This is the first gear of an underwater crawler's track drive. It sits on the motor's 5 mm stainless shaft, whose last 10 mm have a flat 2 mm from the axis. The motor gives 0.2 N m at its peak and turns at 2,630 rpm, in both directions.

It drives a nylon wheel of 39 teeth, module 1.25, 20 degrees, shifted inwards by 0.3 modules, at 35 mm centres. We need 17 teeth on yours. Measured from the shaft's end, the wheel's teeth lie between 9 and 21 mm. The housing wall is 29 mm from that end, and nothing may stand beyond the shaft's end. The gear room is open to sea water and fine silt. Ten a year.

The tooth force is small, 0.2 / 0.0106 = 19 N, but the pinion must grip a thin shaft in salt water. I make it of 316 stainless, which also gives the set screw a sound thread.

The teeth are shifted out by 0.3 modules, which suits the wheel at 35 mm centres and thickens their roots. The face is 15 mm wide, so it covers the wheel's 12 mm with 1 mm over on one side and 2 mm on the other.

Beyond the teeth is a 14 mm hub, 7 mm long. It is smaller than the 18.9 mm root circle, so the hob runs out freely. An M3 set screw in the hub bears on the shaft's flat, through a 4.5 mm wall. The blank is turned and reamed in one chucking and hobbed on its bore, to keep the teeth true to the shaft.

The part in CadQuery (millimetres):

```python
"""Motor pinion. z = 0 is the teeth's end toward the motor; the shaft's end lies at z = 22."""

import math
import cadquery as cq

MODULE = 1.25
PINION_Z = 17
SHIFT = 0.3
BACKLASH = 0.15
PINION_W = 15
PINION_L = 22
PINION_HUB = 14
GRUB_AT = 18.5
MOTOR_SHAFT = 5


def polar(r, angle):
    return r * math.cos(math.radians(angle)), r * math.sin(math.radians(angle))


def gear_outline(module, teeth, shift):
    """Involute spur teeth at 20 degrees, the first one on +x."""
    pitch_r, pressure = module * teeth / 2, math.radians(20)
    base_r, root_r, tip_r = pitch_r * math.cos(pressure), pitch_r + (shift - 1.25) * module, pitch_r + (shift + 1) * module
    thickness = module * (math.pi / 2 + 2 * shift * math.tan(pressure)) - BACKLASH

    def half_tooth(r):
        roll = math.acos(min(base_r / r, 1))
        return math.degrees(thickness / (2 * pitch_r) + math.tan(pressure) - pressure - math.tan(roll) + roll)

    start = max(base_r, root_r)
    radii = [start + (tip_r - start) * k / 4 for k in range(5)]
    undercut = start - root_r > 0.1
    foot = root_r if undercut else start
    step = 360 / teeth
    half_foot = half_tooth(start)

    gear = cq.Workplane("XY").moveTo(*polar(foot, -half_foot))
    for k in range(teeth):
        a = step * k
        rising = [polar(r, a - half_tooth(r)) for r in radii]
        falling = [polar(r, a + half_tooth(r)) for r in reversed(radii)]
        if undercut:
            gear = gear.lineTo(*rising[0])
        gear = (
            gear.spline(rising[1:], includeCurrent=True)
            .threePointArc(polar(tip_r, a), falling[0])
            .spline(falling[1:], includeCurrent=True)
        )
        if undercut:
            gear = gear.lineTo(*polar(foot, a + half_foot))
        gear = gear.threePointArc(polar(foot, a + step / 2), polar(foot, a + step - half_foot))
    return gear.close()


pinion = (
    gear_outline(MODULE, PINION_Z, SHIFT)
    .extrude(PINION_W)
    .faces(">Z")
    .workplane(origin=(0, 0, 0))
    .circle(PINION_HUB / 2)
    .extrude(PINION_L - PINION_W)
    .faces(">Z")
    .workplane(origin=(0, 0, 0))
    .hole(MOTOR_SHAFT)
)
grub = cq.Workplane("XZ", origin=(0, 0, GRUB_AT)).circle(3 / 2).extrude(-PINION_HUB)  # M3

result = pinion.cut(grub)
```
